- Job: walls of a power module; holds its terminals and carries the control board. Heights are from the heat sink.
- Outline 122 x 62 mm within 0.5. V-0 plastic.
- Copper base: top at 3 mm, 121.5 x 61.5, edge notches 1.75 deep, 87 and 28 long.
- Four metal bushes on 110 x 50 mm, heights 3 to 6.5, take the M5 screws' load; 10 mm washers. Below 3, their 6.4 mm tails run through the base's 6.8 mm holes down to 0.3, and are flared there once the frame is on, to hold it to the base.
- Terminals, 0.8 mm strip: pins in rows at x = ±59.05 and y = ±29.2, shoulders at 10. Feet lie at 5 to 5.8 and reach 5 mm inward; wires are welded ultrasonically 3.3 mm inward.
- Ceramics inside: to x = ±53.8, y = ±24, outer corners cut 10 mm.
- Liquid gel to 8.5; above it a lid, its rim from 11 to 15.5.
- Board at 17 mm: 2.5 x 10 self-tapping screws on 94.5 x 57.5, through 1.6 mm.
- 200,000 yearly.

Loose terminals would move under the ultrasonic tool, so the frame is moulded round terminals and bushes together, in PBT-GF30 V0 with 0.6° draft.

A ledge reaches 4.5 mm inward from the pin rows. Each foot lies flush in it, held below and at both sides; its last 0.5 mm sticks out, where the mould halves clamp it. The wide strips stay buried, since the lid's seat at 11 mm is above their shoulders.

The corners are cut down to ears at 6.3 mm, 0.2 below the bush tops, so the screws press on metal. Pocket walls 5.5 mm from the screw axis clear the washers.

Bosses rise to 17 mm with 2.2 mm pilots, 9 mm deep; the screw enters 8.4 mm. A core from below thins the boss root and leaves 1.5 mm of plastic under the pilot. Skirts hang into the base's notches, and a groove underneath takes a sealing bead inside the bushes.

The part in build123d (millimetres):

```python
"""Frame."""

from functools import cache
from math import atan2, degrees, hypot, radians, tan
from build123d import *

LENGTH, WIDTH, HEIGHT = 122, 62, 17
HOLE_D, HOLE_GRID = 5.5, (110, 50, 2, 2)
BASE_L, BASE_W, BASE_T, BASE_R = 121.5, 61.5, 3, 0.8
NOTCH_L, NOTCH_W, NOTCH_DEEP = 87, 28, 1.75
FLANGE_D, BUSH_TOP = 8.8, 6.5
FLANGE_T, WAIST_D, COLLAR_D, COLLAR_T, SPIGOT_D, FLARE, FLARE_Z = 1, 8, 9.6, 1.2, 6.4, 0.5, 0.3
TAIL_Z = FLARE_Z - 2 * FLARE ** 2 / (HOLE_D + SPIGOT_D)  # the straight tail holds as much metal as the flare
PITCH, ROW_X, ROW_Y = 3.81, 59.05, 29.2
NEAR = [pair + k for pair in range(-10, 11, 4) for k in (-0.5, 0.5)]
FAR = [-8, -7, -6, -2, -1, 0, 4, 5, 6, 10, 11]
END = [-3.5, -2.5, -1.5, 1.5, 2.5, 3.5]
PIN_W, PIN_T, PIN_TOP, TIP_W, TIP_L = 1.15, 0.8, 20.5, 0.7, 0.6
FOOT_Z, FOOT_TO, SHOULDER_Z, BEND_R, PUNCH_R, CONTROL_W, POWER_W = 5, 5, 10, 0.8, 0.3, 2.6, 10.2
TERMINALS = {"Pin": (CONTROL_W, [0]), "Motor terminal": (POWER_W, [-1]), "Twin terminal": (POWER_W, [-0.5, 0.5]),
             "Minus terminal": (POWER_W, [0, 1]), "Triple terminal": (POWER_W, [-1, 0, 1])}
DRAFT = 0.6
WALL = 1.4
CORNER_R = 0.8
PLAY = 0.3
SKIRT_Z, EAR_Z, RIM_Z = 1.6, 6.3, 15.5
POCKET_X, POCKET_Y, POCKET_R = 49.5, 19.5, 5
BOSS_X, BOSS_Y, BOSS_D, RELIEF_D, RELIEF_Z = 47.25, 28.75, 4.7, 6.4, 14.5
PILOT_D, PILOT_DEEP, LEAD_D, LEAD_DEEP, CORE_DEEP = 2.2, 9, 2.6, 1.5, 3.5  # for 2.5 x 10 self-tapping screws
LEDGE_Z, LEDGE_REACH, SEAT_Z, SEAT_REACH, LOW_WALL = FOOT_Z + PIN_T, 4.5, 11, 1.5, 2.2
BEAD_IN, BEAD_W, BEAD_T = 0.5, 1.1, 0.5
BLOCK_X = 42
BLOCK_Y = 23
BLOCK_WALL = 2.2
CERAMIC_T = 0.38
CERAMIC_X = 27
FOIL_T = 0.3
BASE_SOLDER_T = 0.25
CHIP_SOLDER_T = 0.1
CERAMIC_Z = BASE_T + BASE_SOLDER_T + FOIL_T
TRACK_Z = CERAMIC_Z + CERAMIC_T
COPPER_Z = TRACK_Z + FOIL_T
LEG_SHIFT = {"U": 0, "V": -2.1, "W": 2.1}
LEGS = [k * PITCH + shift for k, shift in zip((-9, -3, 3), LEG_SHIFT.values())]
MAINS = [k * PITCH for k in (2, 6, 10)]
TRACKS = {
    "Plus bus": [(-1.2, 15), (-1.2, 23), (-43.3, 23), (-52.8, 13.5), (-52.8, 4), (-44.3, 4), (-44.3, 15)],
    "Minus bus": [(-1.2, -2), (-1.2, 3), (-52.8, 3), (-52.8, -13.5), (-51.8, -14.5), (-48, -14.5), (-48, -8), (-49.5, -6.5), (-49.5, -2)],
    "Plus pad": [(1.2, 15), (24, 15), (24, 23), (1.2, 23)],
    "Minus pad": [(1.2, -2), (8.4, -2), (10.4, 0), (24, 0), (24, 3), (1.2, 3)],
    "Motor pad": [(-9, 4), (9, 4), (9, 14), (-9, 14)],
    "Brake pad": [(-43.7, -3), (-48.5, -3), (-48.5, -6), (-47, -7.5), (-47, -19.3), (-43.3, -23), (-27.2, -23), (-27.2, -9), (-43.7, -9)],
    "Emitter track": [(-1.2, -3), (-42.7, -3), (-42.7, -5), (-17, -5), (-17, -23), (-8.1, -23), (-8.1, -5), (-1.2, -5)],
    "Emitter pad": [(1.2, -5), (8.4, -5), (8.4, -3), (1.2, -3)],
    "U gate track": [(-23.4, -6), (-42.7, -6), (-42.7, -8), (-26.2, -8), (-26.2, -23), (-23.4, -23)],
    "V gate track": [(-18, -6), (-22.4, -6), (-22.4, -23), (-18, -23)],
    "W gate track": [(-1.2, -6), (-7.1, -6), (-7.1, -23), (-1.2, -23)],
    "W gate pad": [(1.2, -8), (9.8, -8), (9.8, -6), (1.2, -6)],
    "Mains pad": [(-5, -23), (5.2, -23), (9.2, -19), (9.2, -13.5), (-5, -13.5)],
    "Rectifier plus": [(10.8, -8), (48.5, -8), (48.5, -2), (52.8, -2), (52.8, 13.5), (51.3, 15), (25, 15), (25, -1), (10.8, -1)],
    "Rectifier minus": [(2.6, -12.5), (48.5, -12.5), (48.5, -15), (51.3, -15), (52.8, -13.5), (52.8, -3), (49.5, -3), (49.5, -9), (2.6, -9)],
    "Outer sense track": [(26, 20.5), (39.5, 20.5), (39.5, 23), (26, 23)],
    "Inner sense track": [(26, 17), (43.3, 17), (43.3, 23), (40.5, 23), (40.5, 19.5), (26, 19.5)],
}
CHIP_T = 0.2
GATE_AT = 2.3
SENSE_AT = 1.4
HIGH_X, HIGH_Y, LOW_X, LOW_Y = 6.5, 19, 5, 8
UPPER_AT, LOWER_Y = (6.8, -4.5), -17
BRAKE_AT, BRAKE_DIODE_AT, BRAKE_HEADING, THERMISTOR_AT = (-43, -13), (-47.1, 8), -85, (27.5, 20)
HEAVY = 0.4
FINE = 0.3
WIRE_PITCH = 0.9
BOND_AT, TERMINAL_WIRES, CHIP_WIRES, BRAKE_DIODE_WIRES, LINK_WIRES = 3.3, 10, 4, 3, 5
PLUS_LINK_Y, MINUS_LINK_Y, EMITTER_Y, GATE_Y, LINK_SPAN, PIN_SPAN = 19, 0.5, -4, -7, 5, 4.6
PIN_FALL, CHIP_FALL = LEDGE_Z - COPPER_Z, CHIP_SOLDER_T + CHIP_T
HIGH_GATE_RUN = {leg: (3 * PITCH - shift - HIGH_X - GATE_AT, ROW_Y - BOND_AT - HIGH_Y - GATE_AT) for leg, shift in LEG_SHIFT.items()}
BRAKE_GATE_RUN = (END[0] * PITCH - BRAKE_AT[1] + GATE_AT, ROW_X - BOND_AT + BRAKE_AT[0] - GATE_AT)
WIRES = {
    "Link bond": (HEAVY, LINK_SPAN, 0, 1),
    "Chip bond": (HEAVY, 6.3, CHIP_FALL, 1.4),
    "Long chip bond": (HEAVY, 12.5, CHIP_FALL, 1.8),
    "Pin bond": (HEAVY, PIN_SPAN, PIN_FALL, 0.7),
    "Control link bond": (FINE, LINK_SPAN, 0, 1),
    "Control pin bond": (FINE, PIN_SPAN, PIN_FALL, 0.7),
    "Low gate bond": (FINE, LOW_Y - GATE_AT - GATE_Y, CHIP_FALL, 1.6),
    **{f"High gate bond {leg}": (FINE, hypot(*run), PIN_FALL - CHIP_FALL, 0.7) for leg, run in HIGH_GATE_RUN.items()},
    "Brake gate bond": (FINE, hypot(*BRAKE_GATE_RUN), PIN_FALL - CHIP_FALL, 0.7),
    "Motor bond": (HEAVY, 13.4, PIN_FALL, 1.2),
}


def corners(x, y):
    """Four places, mirrored about both axes."""
    return GridLocations(2 * x, 2 * y, 2, 2)


def plan(x, y, wall, block=None):
    """A rectangle out to x, y that keeps a wall's distance from the screw pockets, and stays out of the bosses' corners."""
    with BuildSketch(mode=Mode.PRIVATE) as outline:
        Rectangle(2 * x, 2 * y)
        with corners(POCKET_X + WIDTH / 2, POCKET_Y + WIDTH / 2):
            RectangleRounded(WIDTH + 2 * wall, WIDTH + 2 * wall, POCKET_R + wall, mode=Mode.SUBTRACT)
        if block:
            with corners(block[0] + WIDTH / 2, block[1] + WIDTH / 2):
                Rectangle(WIDTH, WIDTH, mode=Mode.SUBTRACT)
    return outline.sketch


def prism(outline, low, high, lean=0):
    """The outline from height low to high; its sides lean inward by so many degrees."""
    floor = Plane.XY.offset(low)
    with BuildPart(mode=Mode.PRIVATE) as body:
        extrude(floor * outline, high - low, dir=(0, 0, 1))
        if lean:
            draft(body.faces() - body.faces().filter_by(Plane.XY), floor, lean)
    return body.part


def inside_pins(reach, wall):
    """The plan that lies so far inside the rows of pins, with square corners round the bosses."""
    out = BLOCK_WALL + PLAY + WALL - wall
    return plan(ROW_X - reach, ROW_Y - reach, wall, (BLOCK_X + out, BLOCK_Y + out))


CARDS = [Rot(Z=turn) * Pos(X=CERAMIC_X) for turn in (180, 0)]


def make_adhesive_bead():
    # Seals the frame to the baseplate, inside the bushes
    with BuildPart(mode=Mode.PRIVATE) as bead:
        with BuildSketch():
            add(inside_pins(LEDGE_REACH - BEAD_IN - BEAD_W, LOW_WALL - BEAD_IN - BEAD_W))
            add(inside_pins(LEDGE_REACH - BEAD_IN, LOW_WALL - BEAD_IN), mode=Mode.SUBTRACT)
        extrude(amount=BEAD_T)
    return bead.part


def window():
    """The room under the bonding ledge, in which the substrates lie."""
    return prism(inside_pins(LEDGE_REACH, LOW_WALL), LEDGE_Z, BASE_T, DRAFT)


def frame_body():
    """The whole frame, but without the room that its inserts take."""
    with BuildPart() as frame:
        # Walls, cut down to ears at the screw pockets
        with BuildSketch(Plane.XY.offset(BASE_T)):
            RectangleRounded(LENGTH, WIDTH, CORNER_R)
        extrude(amount=RIM_Z - BASE_T, taper=DRAFT)
        with BuildSketch(mode=Mode.PRIVATE) as pockets:
            Rectangle(LENGTH + 2, WIDTH + 2)
            add(plan(LENGTH, WIDTH, 0, (BOSS_X, BOSS_Y)), mode=Mode.SUBTRACT)
        add([prism(pocket, EAR_Z, RIM_Z, -DRAFT) for pocket in pockets.faces()], mode=Mode.SUBTRACT)
        uprights = frame.edges().filter_by_position(Axis.Z, EAR_Z + WALL, RIM_Z - WALL)
        fillet(uprights.filter_by(lambda edge: abs(edge.center().X) > ROW_X), CORNER_R)
        # Skirts that hang into the baseplate's notches
        with BuildSketch(Plane.XY.offset(SKIRT_Z)):
            Rectangle(NOTCH_L - 2 * BASE_R, WIDTH)
            Rectangle(LENGTH, NOTCH_W - 2 * BASE_R)
            Rectangle(BASE_L - 2 * (NOTCH_DEEP - PLAY), BASE_W - 2 * (NOTCH_DEEP - PLAY), mode=Mode.SUBTRACT)
        extrude(amount=BASE_T - SKIRT_Z)
        # Room for the lid, room for the gel inside the lid's seat, and the window under the bonding ledge
        add(prism(inside_pins(0, WALL), SEAT_Z, RIM_Z, -DRAFT), mode=Mode.SUBTRACT)
        add(prism(plan(ROW_X, ROW_Y, WALL), SEAT_Z, RIM_Z, -DRAFT).split(Plane.XY.offset(RELIEF_Z)), mode=Mode.SUBTRACT)
        add(prism(inside_pins(SEAT_REACH, LOW_WALL), LEDGE_Z, SEAT_Z, -DRAFT), mode=Mode.SUBTRACT)
        add(window(), mode=Mode.SUBTRACT)
        # Bosses for the circuit board; a relief parts their tops from the rim
        with BuildSketch(Plane.XY.offset(RELIEF_Z)):
            with corners(BOSS_X, BOSS_Y):
                Circle(RELIEF_D / 2)
        extrude(amount=RIM_Z - RELIEF_Z, mode=Mode.SUBTRACT)
        with Locations((0, 0, (BASE_T + HEIGHT) / 2)), corners(BOSS_X, BOSS_Y):
            Cone(BOSS_D / 2, BOSS_D / 2 - (HEIGHT - BASE_T) * tan(radians(DRAFT)), HEIGHT - BASE_T)
        # Their lead-in and pilot from above, and a core from below
        for z, d, deep in [(HEIGHT, LEAD_D, -LEAD_DEEP), (HEIGHT, PILOT_D, -PILOT_DEEP), (BASE_T, PILOT_D, CORE_DEEP)]:
            with BuildSketch(Plane.XY.offset(z)):
                with corners(BOSS_X, BOSS_Y):
                    Circle(d / 2)
            extrude(amount=deep, taper=DRAFT, mode=Mode.SUBTRACT)
        # Screw holes, and the groove for the adhesive
        with GridLocations(*HOLE_GRID):
            Hole(HOLE_D / 2)
        with Locations((0, 0, BASE_T)):
            add(make_adhesive_bead(), mode=Mode.SUBTRACT)
    return frame.part


def inserts():
    return placed("Bush", make_bush(flared=False)) + [copy for name in TERMINALS for copy in terminals(name)]


@cache
def make_frame():
    # Moulded round the bushes and terminals; each bond foot lies flush in the ledge, held below and at both sides
    with BuildPart() as frame:
        add(frame_body())
        add(inserts(), mode=Mode.SUBTRACT)
    return frame.part


def make_bush(flared=True):
    # The ear fills its waist; the collar takes the screw's load to the baseplate, under which the tail is flared
    bore, spigot, waist, collar, flange = (d / 2 for d in (HOLE_D, SPIGOT_D, WAIST_D, COLLAR_D, FLANGE_D))
    flare = [(bore, FLARE_Z + FLARE), (bore + FLARE, FLARE_Z), (spigot + FLARE, FLARE_Z), (spigot, FLARE_Z + FLARE)]
    tail = flare if flared else [(bore, TAIL_Z), (spigot, TAIL_Z)]
    with BuildPart() as bush:
        with BuildSketch(Plane.XZ):
            Polygon(*tail, (spigot, BASE_T), (collar, BASE_T), (collar, BASE_T + COLLAR_T), (waist, BASE_T + COLLAR_T),
                    (waist, BUSH_TOP - FLANGE_T), (flange, BUSH_TOP - FLANGE_T), (flange, BUSH_TOP), (bore, BUSH_TOP), align=None)
        revolve(axis=Axis.Z)
    return bush.part


def terminal_outline(name):
    """A terminal's upright, from the bend up its left edge, over shoulder and pins and down again: x, z and corner radius."""
    width, pins = TERMINALS[name]
    bend, shoulder, top = BEND_R + PIN_T, SHOULDER_Z - FOOT_Z, PIN_TOP - FOOT_Z
    flank = [(PIN_W / 2, shoulder, PUNCH_R), (PIN_W / 2, top - TIP_L, 0), (TIP_W / 2, top, 0)]
    crest = [(k * PITCH + side * x, z, r) for k in pins for side in (-1, 1) for x, z, r in flank[::-side]]
    return [(-width / 2, bend, 0), (-width / 2, shoulder, PUNCH_R), *crest, (width / 2, shoulder, PUNCH_R), (width / 2, bend, 0)]


@cache
def make_terminal(name):
    """Upright along z, with its bond foot toward +y."""
    outline = terminal_outline(name)
    with BuildPart() as strip:
        with BuildSketch(Plane.XZ) as upright:
            Polygon(*[(x, z) for x, z, _ in reversed(outline)], align=None)
            fillet([upright.vertices().sort_by_distance((x, z))[0] for x, z, r in outline if r], PUNCH_R)
        extrude(amount=PIN_T / 2, both=True)
        revolve(strip.faces().sort_by(Axis.Z)[0], Axis((0, PIN_T / 2 + BEND_R, PIN_T + BEND_R), (1, 0, 0)), 90)
        extrude(strip.faces().sort_by(Axis.Y)[-1], FOOT_TO - PIN_T / 2 - BEND_R)
    return strip.part


PINS = ([Pos(k * PITCH, -ROW_Y) for k in NEAR] + [Pos(k * PITCH, ROW_Y) * Rot(Z=180) for k in FAR]
        + [Pos(side * ROW_X, k * PITCH) * Rot(Z=side * 90) for side in (-1, 1) for k in END])
places, joins = {}, []


def put(piece, place, join, *others):
    """Places the next copy of a piece, joins it to the others, and gives its name."""
    places.setdefault(piece, []).append(place)
    copy = f"{piece}-{len(places[piece])}"
    joins.extend([copy, other, join] for other in others)
    return copy


def mould_in(piece, place):
    copy = put(piece, place, None)
    joins.append(["Frame-1", copy, "overmould"])
    return copy


def wire(piece, start, heading, first, second, count=1, skew=0):
    """A row of loops, bonded at both ends."""
    for step in GridLocations(0, WIRE_PITCH, 1, count):
        put(piece, start * Rot(Z=heading) * step * Rot(Z=skew), "weld", first, second)


def mount(piece, at, on, to, heading, bond="Chip bond", turn=0, aside=(0, 0), count=CHIP_WIRES):
    """A chip soldered on one track, its top wired to another."""
    place = Pos(*at, COPPER_Z) * Rot(Z=turn)
    copy = put(piece, Pos(Z=CHIP_SOLDER_T) * place, "solder", put(f"{piece} solder", place, "solder", on))
    wire(bond, Pos(*at, COPPER_Z + CHIP_FALL) * Pos(*aside), heading, copy, to, count)
    return copy


def terminal(piece, numbers, to, bond=None, run=(0, 1)):
    """The terminal that carries these pins, wired from its foot; run is the wires' way, along the row and inward."""
    middle = sum((PINS[n - 1].position for n in numbers), Vector()) / len(numbers)
    place = Location(middle, PINS[numbers[0] - 1].orientation) * Pos(-PITCH * sum(TERMINALS[piece][1]) / len(numbers), 0, FOOT_Z)
    usual, count = ("Control pin bond", 1) if piece == "Pin" else ("Pin bond", TERMINAL_WIRES)
    wire(bond or usual, place * Pos(0, BOND_AT, PIN_T), 90, mould_in(piece, place), to, count, -degrees(atan2(*run)))


for place in GridLocations(*HOLE_GRID):
    joins.append([mould_in("Bush", place), "Baseplate-1", "stake"])
put("Adhesive bead", Pos(Z=BASE_T), "glue", "Frame-1", "Baseplate-1")  # the bead is itself the glue, and also films the lands beside its groove
put("Gel", Pos(), "glue", "Frame-1")  # it clings by itself to all that it wets
put("Lid", Pos(), "glue", "Frame-1")  # silicone adhesive on the seat; the air under it breathes past the dry corners
for place in CARDS:
    layer = put("Substrate solder", place * Pos(Z=BASE_T), "solder", "Baseplate-1")
    layer = put("Back copper", place * Pos(Z=BASE_T + BASE_SOLDER_T), "solder", layer)
    put("Ceramic", place * Pos(Z=CERAMIC_Z), "braze", layer)
for name, outline in TRACKS.items():
    for x in {"Motor pad": LEGS, "Mains pad": MAINS}.get(name, [0]):
        put(name, Pos(x, 0, TRACK_Z), "braze", "Ceramic-1" if x + outline[0][0] < 0 else "Ceramic-2")
for k, (leg, x, plus, minus, emitter, gate) in enumerate(zip(
        "UVW", LEGS, ["Plus bus-1", "Plus bus-1", "Plus pad-1"], ["Minus bus-1", "Minus bus-1", "Minus pad-1"],
        ["Emitter track-1", "Emitter track-1", "Emitter pad-1"], ["U gate track-1", "V gate track-1", "W gate pad-1"])):
    motor = f"Motor pad-{k + 1}"
    high = mount("IGBT", (x + HIGH_X, HIGH_Y), plus, motor, -90)
    low = mount("IGBT", (x - LOW_X, LOW_Y), motor, minus, -90, turn=180, aside=(WIRE_PITCH, 0))
    mount("Freewheel diode", (x - HIGH_X, HIGH_Y), plus, motor, -90)
    mount("Freewheel diode", (x + LOW_X, LOW_Y), motor, minus, -90)
    low_top = Pos(x - LOW_X, LOW_Y, COPPER_Z + CHIP_FALL)
    wire("Low gate bond", low_top * Pos(-GATE_AT, -GATE_AT), -90, low, gate)
    wire("Low gate bond", low_top * Pos(-SENSE_AT, EMITTER_Y - GATE_Y - GATE_AT), -90, low, emitter)
    terminal("Motor terminal", [13 + 3 * k], motor, "Motor bond", (-LEG_SHIFT[leg], WIRES["Motor bond"][1]))
    for n in (14, 15):
        terminal("Pin", [n + 3 * k], high, f"High gate bond {leg}", HIGH_GATE_RUN[leg])
for n, track in enumerate(["U gate track-1", "V gate track-1", "Emitter track-1", "W gate track-1"], 3):
    terminal("Pin", [n], track)
terminal("Minus terminal", [25, 26], "Minus bus-1")
terminal("Triple terminal", [27, 28, 29], "Plus bus-1")
seam = Pos(-LINK_SPAN / 2, 0, COPPER_Z)
wire("Link bond", seam * Pos(Y=PLUS_LINK_Y), 0, "Plus bus-1", "Plus pad-1", LINK_WIRES)
wire("Link bond", seam * Pos(Y=MINUS_LINK_Y), 0, "Minus bus-1", "Minus pad-1", LINK_WIRES)
wire("Control link bond", seam * Pos(Y=EMITTER_Y), 0, "Emitter track-1", "Emitter pad-1")
wire("Control link bond", seam * Pos(Y=GATE_Y), 0, "W gate track-1", "W gate pad-1")
brake = mount("IGBT", BRAKE_AT, "Brake pad-1", "Minus bus-1", 180, turn=180, aside=(0, WIRE_PITCH))
mount("Freewheel diode", BRAKE_DIODE_AT, "Plus bus-1", "Brake pad-1", BRAKE_HEADING, "Long chip bond", turn=90, count=BRAKE_DIODE_WIRES)
terminal("Twin terminal", [1, 2], "Brake pad-1")
terminal("Pin", [24], brake, "Brake gate bond", BRAKE_GATE_RUN)
for k, x in enumerate(MAINS):
    phase = f"Mains pad-{k + 1}"
    mount("Rectifier diode", (x + UPPER_AT[0], UPPER_AT[1]), "Rectifier plus-1", phase, -90, "Long chip bond")
    mount("Rectifier diode", (x, LOWER_Y), phase, "Rectifier minus-1", 90)
    terminal("Twin terminal", [7 + 2 * k, 8 + 2 * k], phase)
terminal("Triple terminal", [30, 31, 32], "Rectifier minus-1")
terminal("Triple terminal", [33, 34, 35], "Rectifier plus-1")
put("Thermistor", Pos(*THERMISTOR_AT, COPPER_Z), "solder", "Outer sense track-1", "Inner sense track-1")
terminal("Pin", [22], "Outer sense track-1")
terminal("Pin", [23], "Inner sense track-1")


def placed(piece, shape):
    return [place * shape for place in places[piece]]


def terminals(name):
    return placed(name, make_terminal(name))


result = make_frame()
```
